This floor carries the batteries and camera in a drone's nose. x runs aft from the nose, y from the centreline.

Supports: it is bonded on a frame at x 196 and in the opening of another at x 420, 188 wide. At x 627 a 6 mm frame offers a mortise 50.3 x 4.3.

On top: two batteries of 2.5 kg, 206 long and 91 wide, at x 311, y ±47.5, each under two 25 mm straps 100 apart. A third, 150 across and 46 long, sits at x 161 with straps 70 apart. Four M4 posts stand at x 432 and 586, y ±86.

The camera, 90 x 100, goes in and out from below at x 511, on a plate with soft mounts, and needs 4 mm of room all round. Its plate takes M4 tee nuts (5.2 barrel) at x 454.5 and 567.5, y ±30. A rangefinder looks down at x 607, with tee nuts at y ±32. Payload is 6 kg at 2.5 g. We build 60 a year.

Everything here is flat and full of holes, and it is bonded to frames. A laser-cut sheet of 4 mm plywood, varnished, does that with no tooling.

The deck is 188 mm wide and narrows toward the nose. At the rear it steps in to a 50 mm tenon, and the shoulders stop against the frame, which sets the deck's position along x.

The camera opening is 98 x 108 mm, for 4 mm of room all round. It leaves a 40 mm strip on each side, and that is the weak section. Payload at 2.5 g is 147 N on the tee nuts. Between the frames it gives about 3.7 N m, and on two strips of 40 x 4 mm that is 17 MPa. Birch plywood takes that along its face grain, but a three-ply sheet of 4 mm takes only about 10 MPa across it, so the deck must be cut with the face grain along x.

Strap slots are 26 x 3 mm. The outer ones for the large batteries break through the deck's edge as notches, and the inner ones join in the middle, because the batteries nearly touch there. The rangefinder looks through a 24 mm hole.

The part in build123d (millimetres):

```python
"""Keel deck."""

from functools import cache
from build123d import *

SIDES = (-1, 1)  # left, right
SLIP = 0.2
PLY = 6
DECK = 4
CLEAR = {3: 3.4, 4: 4.5, 5: 5.5, 6: 6.6}  # clearance holes
SPAR_Z = 6.3
JOINER = 25
KEEL_Z, REAR_DECK_Z = -146, -84
FRAMES = {196: (KEEL_Z, 94, KEEL_Z), 420: (KEEL_Z, 94, -42), 627: (-118, 104, None), 784: None, 1124: None, 1266: (REAR_DECK_Z, 100, 20)}
NOSE_FRAME, BATTERY_FRAME, LEG_FRAME, TANK_FRAME, WING_FRAME, REAR_FRAME = FRAMES
TENON = 50
LONGERON_Z = (-70, SPAR_Z - JOINER / 2 - SLIP)
STRAP, STRAP_T = 25, 1.5
LIFT_PACK = (206, 91, 64)
SYSTEM_PACK = (150, 46, 42)
PACK_X = 311
PACK_Y = 47.5
SYSTEM_X = 161
KEEL_NOSE = (126, 70)
PACK_STRAPS = {LIFT_PACK: 100, SYSTEM_PACK: 70}  # how far apart its two straps lie
CAMERA_X = 511
CAMERA = (90, 100, 75)
CAMERA_SCREWS = (113, 60)
CAMERA_PLAY = 4
TRAY_X = 509
TRAY_HOLES = (154, 172)
TRAY_POST = (8, 112)
POWER_X = 721
UNITS = {"Autopilot": (84, 44, 28, "tray", 479, 58, 0, 0, 0), "Radio": (64, 44, 18, "tray", 558, 58, 0, 5, 0), "Rangefinder": (52, 30, 26, "keel", 607, 0, 90, 0, 0),
         "Shunt": (84, 32, 30, "power", POWER_X, -74, 0, 0, 60), "Fuse": (84, 40, 56, "power", POWER_X, -12, 0, 0, 60), "Contactor": (66, 56, 56, "power", POWER_X, 62, 0, 0, 28),
         "Power unit": (100, 76, 36, "rear", 1196, -58, 0, 8, 0), "Charger": (100, 60, 30, "rear", 1196, 66, 0, 6, 0), "Ignition": (70, 50, 26, "rear", 1356, -40, 0, 0, 0),
         "Backup regulator": (66, 44, 24, "rear", 1340, 44, 0, 5, 0), "Starter relay": (44, 30, 30, "rear", 1404, 20, 90, 0, 0), "CAN isolator": (22, 40, 12, "tray", 434, -20, 0, 0, 0)}
TAB_W = 12
TEE_NUT = (5.2, 13, 1)
FINDER_PORT = 24


def corners(length, width):
    return [(a * length / 2, b * width / 2) for a in SIDES for b in SIDES]


KEEL_TOP, REAR_DECK_TOP = KEEL_Z + DECK, REAR_DECK_Z + DECK
TRAY_Z = KEEL_TOP + TRAY_POST[1]
BAR_Z = LONGERON_Z[1]  # underside of the power deck
PACKS = [*((LIFT_PACK, Pos(PACK_X, s * PACK_Y, 0)) for s in SIDES), (SYSTEM_PACK, Pos(SYSTEM_X, 0, 0) * Rot(0, 0, -90))]  # on the keel deck


def unit_place(name):
    """On its deck, with x from the nose and y from the centreline; those of the power deck hang under it."""
    deck, x, y, turn = UNITS[name][3:7]
    return Pos(x, y, {"tray": TRAY_Z + DECK, "keel": KEEL_TOP, "rear": REAR_DECK_TOP, "power": BAR_Z}[deck]) * Rot(180 * (deck == "power"), 0, turn)


def unit_tabs(name):
    """A unit's two screws: at its ends on the keel and rear decks, elsewhere at its sides."""
    length, width, _, deck = UNITS[name][:4]
    return [(a * (length + TAB_W) / 2, 0) if deck in ("keel", "rear") else (0, a * (width + TAB_W) / 2) for a in SIDES]


def unit_holes(deck):
    return [tuple((unit_place(name) * Pos(*at)).position)[:2] for name, unit in UNITS.items() if unit[3] == deck for at in unit_tabs(name)]


def deck_outline(half):
    return [*half, *((x, -y) for x, y in reversed(half))]


CAMERA_NUTS = [(CAMERA_X + x, y) for x, y in corners(*CAMERA_SCREWS)]
TRAY_POSTS = [(TRAY_X + x, y) for x, y in corners(*TRAY_HOLES)]


@cache
def make_keel_deck():
    """Carries batteries, camera and rangefinder; its shoulders stop against the leg frame"""
    wide, narrow = FRAMES[BATTERY_FRAME][1], TENON / 2
    with BuildPart() as deck:
        with BuildSketch():
            Polygon(*deck_outline([(KEEL_NOSE[0], -KEEL_NOSE[1]), (NOSE_FRAME, -wide), (LEG_FRAME, -wide), (LEG_FRAME, -narrow), (LEG_FRAME + PLY, -narrow)]), align=None)
            with Locations(*TRAY_POSTS):
                Circle(CLEAR[4] / 2, mode=Mode.SUBTRACT)
            with Locations(*unit_holes("keel"), *CAMERA_NUTS):
                Circle(TEE_NUT[0] / 2, mode=Mode.SUBTRACT)
            with Locations((CAMERA_X, 0)):
                RectangleRounded(*(size + 2 * CAMERA_PLAY for size in CAMERA[:2]), 8, mode=Mode.SUBTRACT)
            with Locations(*(place * Pos(x, y) for size, place in PACKS for x, y in corners(PACK_STRAPS[size], size[1] + STRAP_T))):
                Rectangle(STRAP + 1, 2 * STRAP_T, mode=Mode.SUBTRACT)
            with Locations(UNITS["Rangefinder"][4:6]):
                Circle(FINDER_PORT / 2, mode=Mode.SUBTRACT)
        extrude(amount=DECK)
    return deck.part


result = make_keel_deck()
```
